- Upper side wall of a robot's hollow arm, from the elbow to the arm's end plate. Datum: the elbow axis, x toward the end plate, heights from the underside of the arm's deck.
- The deck, 19.5 mm thick, is welded inside its lower edge. On it stands a reducer 189 mm across. The elbow motor's seat lies 168 mm up and must stay open from above.
- The end plate stands at x = 511.5 and reaches 310 mm up. Its screw heads begin 159 mm from the middle.
- A fixed trough passes between x = 358 and 482, 162 mm from the middle.
- At the elbow hang 1.8 kN and a bending moment of 1.57 kN m.
- Food dust outside, cables inside.
- 30 a year.

The wall must go round the reducer and widen toward the end plate, without touching the trough. One strip of 5 mm S235, laser cut and rolled round the nose, does it with no seam at the tip. The nose radius is 118 mm, which leaves 18 mm round the reducer. Each side opens by 3.5 degrees and ends 149.5 mm from the middle. It passes the trough with 14 mm and the screw heads with 9.

At the elbow the wall is 170 mm high, just above the motor's seat. It then climbs, blended with a 500 mm radius, to about 275 mm at x = 230 and the full 290 mm from x = 352. The extra depth makes the sides (290 / 170)³ = 5 times as stiff where the moment is greatest.

The two sides alone see 1.57 x 10⁶ x 6 / (2 x 5 x 170²) = 33 MPa at the elbow, and 18 MPa at the end plate.

The model, in FreeCAD:

```python
"""Arm wall."""

import math
import FreeCAD as App
import Part
from FreeCAD import Vector

ELBOW_R = 850
SEAT_T = 19.5
COLUMN_DEPTH = 450
BACK_X = COLUMN_DEPTH / 2
RAIL_X = -BACK_X - SEAT_T
BLOCK_H = 55
CARRIAGE_X = RAIL_X - BLOCK_H
ROOT_X = CARRIAGE_X - 2 * SEAT_T
ARM_L, ARM_T, NOSE_R, ARM_TAPER = ELBOW_R + ROOT_X, 5, 118, 3.5
ARM_DECK_Z = 2700
NOSE_TOP = 2870
ARM_TOP = 2990
CROWN_X = 230
CROWN_R = 500
CROWN_FOOT = 15

low, high = NOSE_TOP - ARM_DECK_Z, ARM_TOP - ARM_DECK_Z
taper = math.radians(ARM_TAPER)
length = (ARM_L + (NOSE_R - ARM_T) * math.sin(taper)) / math.cos(taper)

# Round nose, between the tangent lines of the two flanks
nose = Part.makeCylinder(NOSE_R, low, Vector(0, 0, 0), Vector(0, 0, 1), 180 - 2 * ARM_TAPER)
nose.rotate(Vector(0, 0, 0), Vector(0, 0, 1), 90 + ARM_TAPER)
nose = nose.cut(Part.makeCylinder(NOSE_R - ARM_T, low))

# Flanks with their crowns, drawn upright along x and then turned to the taper
slope = math.atan2(high - low, CROWN_X - CROWN_FOOT)
reach = CROWN_R * math.tan(slope / 2)
y = -NOSE_R
arc_start = Vector(CROWN_X + reach, y, high)
arc_mid = Vector(CROWN_X + reach - CROWN_R * math.sin(slope / 2), y,
                 high - CROWN_R + CROWN_R * math.cos(slope / 2))
arc_end = Vector(CROWN_X - reach * math.cos(slope), y, high - reach * math.sin(slope))
lines = Part.makePolygon([
    arc_end,
    Vector(CROWN_FOOT, y, low),
    Vector(0, y, low),
    Vector(0, y, 0),
    Vector(length, y, 0),
    Vector(length, y, high),
    arc_start,
])
crown = Part.Arc(arc_start, arc_mid, arc_end).toShape()
right_flank = Part.Face(Part.Wire(lines.Edges + [crown])).extrude(Vector(0, ARM_T, 0))
left_flank = right_flank.mirror(Vector(0, 0, 0), Vector(0, 1, 0))
right_flank.rotate(Vector(0, 0, 0), Vector(0, 0, 1), -ARM_TAPER)
left_flank.rotate(Vector(0, 0, 0), Vector(0, 0, 1), ARM_TAPER)

wall = nose.fuse([right_flank, left_flank]).removeSplitter()

result = wall
Part.show(result)
```
